Inside a dry, closed hull we need a deck for four circuit boards and a small valve block, 60 a year. Everything on it should be wired on the bench and lowered in as one.

Datum: the hull's middle; x to the rear, y across. The deck rests on a ledge with M3 threads at (66, ±31) and (197, ±17.3). The ledge lies only outside y = ±23 from x = 54 to 104, and behind x = 194. The room above the ledge is 96 mm wide up to x = 54, narrows to 66 mm by x = 73 and to 46 mm by x = 104, and ends at x = 203 with 10 mm corners. Two M5 screw heads stand on its rear wall at y = ±9; they reach forward to x = 197 and down to within 1 mm of the ledge.

The boards stand in two stacks centred at x = 46 and 152, each on four M3 posts at ±22 and ±18 from its centre. The valve block has M3 screws at (2, -32) and (42, -32). Cables must come up between the stacks, and beside the front stack on the +y side. A cable clip stands on the deck at (57, 31) and shares the screw at (66, 31). A gear guard lies 0.3 mm below the rear part. The load is under 1 kg, with vibration from milling.

With 0.3 mm of room below and less than 1 kg to carry, I use a flat sheet of 2 mm 6061, cut by laser; it needs no bends, although its front end stands 70 mm free ahead of the screws at x = 66.

The gear guard and the cable clip set the thickness. The rear part spans 122 mm from ledge to ledge, and beside the window only two 5 mm strips carry it. If its ends merely rest there, half a kilogram on the rear stack would bend a 1.5 mm sheet by 0.2 mm, and half as much again from the milling would make it strike the guard. At 2 mm it bends by 0.08 mm, or 0.13 mm with the milling, so more than half of the gap stays free. A 3 mm sheet would run into the clip, whose ring comes down to 2.75 mm above the ledge. The M3x6 screws have 4 mm of thread in the ledge; the valve block's are M3x8, so that they pass right through their nuts.

The outline follows the room: 82 mm wide at the front, then 44 mm from x = 72 to the rear, which leaves 1 mm to each wall in the narrow part. A notch in the rear edge, 28 mm wide, clears the two screw heads. Four clearance holes match the ledge's threads.

The board posts are pressed into eight 4.2 mm holes, and two clinch nuts hold the valve block. So no screw heads or loose nuts lie beneath, and the boards come off from above. These holes are drilled after the laser, since a pressed-in post needs a truer hole. The four rear posts stand 4 mm from the sheet's edge, where posts of this size want about 6 mm, and the walls leave no room for a wider sheet. So I have the edge held in a jig while they are pressed in; left free, it would bulge and grip them less.

Two windows let the cables up: 30 x 34 mm between the stacks and 46 x 11 mm beside the front one. Their corners have 4 mm radii, and the sheet is tumbled, because cables rub on those edges.

The part in FreeCAD (millimetres):

```python
"""Tray. x and y are the hull's; z = 0 is the sheet's underside, on the ledge."""

import math
import FreeCAD as App
import Part
from FreeCAD import Vector

CLEARANCE = {2: 2.4, 3: 3.4, 4: 4.5, 5: 5.5, 6: 6.6, 8: 9}
BOTH = (-1, 1)
ROOM = 23
TRAY_T = 2
BOARD_HOLES = [(x, y) for x in (-22, 22) for y in (-18, 18)]
STACK_X = (46, 152)
CLINCH_D = 4.2
VALVES_AT = (22, -32)
CLIP_AT = (57, 31, 21)


def outline(points):
    """A closed face through (u, v, corner)."""
    corners = []
    for k, (u, v, size) in enumerate(points):
        here = Vector(u, v, 0)
        back, on = ((Vector(*points[(k + n) % len(points)][:2], 0) - here).normalize() for n in BOTH)
        half = back.getAngle(on) / 2
        leg = size / math.tan(half)
        crown = here + (back + on).normalize() * (size / math.sin(half) - size)
        corners.append((here + back * leg, crown, here + on * leg))
    edges = []
    for (start, crown, end), following in zip(corners, corners[1:] + corners[:1]):
        edges.append(Part.Arc(start, crown, end).toShape())
        edges.append(Part.LineSegment(end, following[0]).toShape())
    return Part.Face(Part.Wire(edges))


def paired(points):
    """An outline from its half at +v, mirrored."""
    return outline(points + [(u, -v, corner) for u, v, corner in reversed(points)])


def rect(u0, u1, v0, v1, corner):
    return outline([(u0, v0, corner), (u1, v0, corner), (u1, v1, corner), (u0, v1, corner)])


def pad(face):
    return face.extrude(Vector(0, 0, TRAY_T))


def disc(d, at):
    return Part.makeCylinder(d / 2, TRAY_T, Vector(*at, 0))


TRAY_SCREWS = [(66, -CLIP_AT[1]), (197, -17.3), (197, 17.3)]
CLIP_SCREW = [(66, CLIP_AT[1])]                                # it holds the tray too
VALVE_SCREWS = [(VALVES_AT[0] + x * 20, VALVES_AT[1]) for x in BOTH]


def tray_plan():
    return paired([(195.5, 14, 1), (200, 14, 1), (200, 18.5, 2), (195, ROOM - 1, 3), (72, ROOM - 1, 3), (72, 31, 3), (66, 38, 3), (54, 41, 3), (-4, 41, 3)])


def stack_holes():
    return [(x + u, v) for x in STACK_X for u, v in BOARD_HOLES]


tray = pad(tray_plan())
tray = tray.cut([disc(CLEARANCE[3], at) for at in TRAY_SCREWS + CLIP_SCREW])
tray = tray.cut([disc(CLINCH_D, at) for at in stack_holes() + VALVE_SCREWS])      # a jig holds the edge while the rear posts are pressed in
tray = tray.cut([pad(rect(76, 106, -17, 17, 4)), pad(rect(4, 50, 26, 37, 4))])      # ways for the leads

result = tray
Part.show(result)
```
